Two upright side walls of a small aircraft's camera guard must be held parallel, 19 mm apart, by this spacer. An M3 screw comes through a 3.2 mm hole in each wall and reaches 8 mm past its inner face; tightened to 0.7 N m, it pulls about 1,170 N. Around each hole the wall offers a flat ring at least 4.5 mm across. A crash can press 100 N along the spacer's axis. It works outdoors, in wet grass and dust, and should be as light as is sensible. Each aircraft has two, which makes 2,000 a year.

Length is the size that matters most to the neighbours: 19 mm between two flat ends. I turn the part from 6061-T6 bar, tap it from both ends and anodise it.

Each M3 thread is 9 mm long, so a screw that reaches 8 mm cannot bottom, and the two tips stay 3 mm apart.

The ends are 5.5 mm across, slightly wider than the walls' flat rings. The clamped ring is at least 7.3 mm², so the screw's pull gives at most 1,170 / 7.3 = 160 MPa, which 6061-T6 bears.

Between the ends the outside drops to a 4.2 mm waist. That saves about 0.17 g and leaves 0.6 mm of wall over the thread. The crash load there is only 100 N / 6.8 mm² = 15 MPa. The ends are plain, without spigots; the screws centre the part.

The model, in build123d:

```python
"""Standoff."""

from build123d import *

M3 = 3
M3_CORE = 2.5
THREAD_MOUTH_D = 3.3  # the chamfer round the tap drill's hole, at each end
BAY_W = 19  # 19 mm micro camera
STANDOFF_D, STANDOFF_END_L, STANDOFF_EDGE = 5.5, 6, 0.2
WAIST_D, WAIST_TAPER = 4.2, 0.7
STANDOFF_THREAD = 9
THREAD_MOUTH = (THREAD_MOUTH_D - M3) / 2


def standoff_flank():
    """(radius, z) along the outside, from the waist to one end."""
    end, shoulder = BAY_W / 2, BAY_W / 2 - STANDOFF_END_L
    return [(WAIST_D / 2, shoulder - WAIST_TAPER), (STANDOFF_D / 2, shoulder),
            (STANDOFF_D / 2, end - STANDOFF_EDGE), (STANDOFF_D / 2 - STANDOFF_EDGE, end)]


end = BAY_W / 2
bore = [(THREAD_MOUTH_D / 2, end), (M3 / 2, end - THREAD_MOUTH),  # M3 from each end
        (M3 / 2, end - STANDOFF_THREAD), (M3_CORE / 2, end - STANDOFF_THREAD)]
half = standoff_flank() + bore
with BuildPart() as standoff:
    with BuildSketch(Plane.XZ):
        Polygon(*half, *[(r, -z) for r, z in reversed(half)], align=None)
    revolve(axis=Axis.Z)

result = standoff.part
```
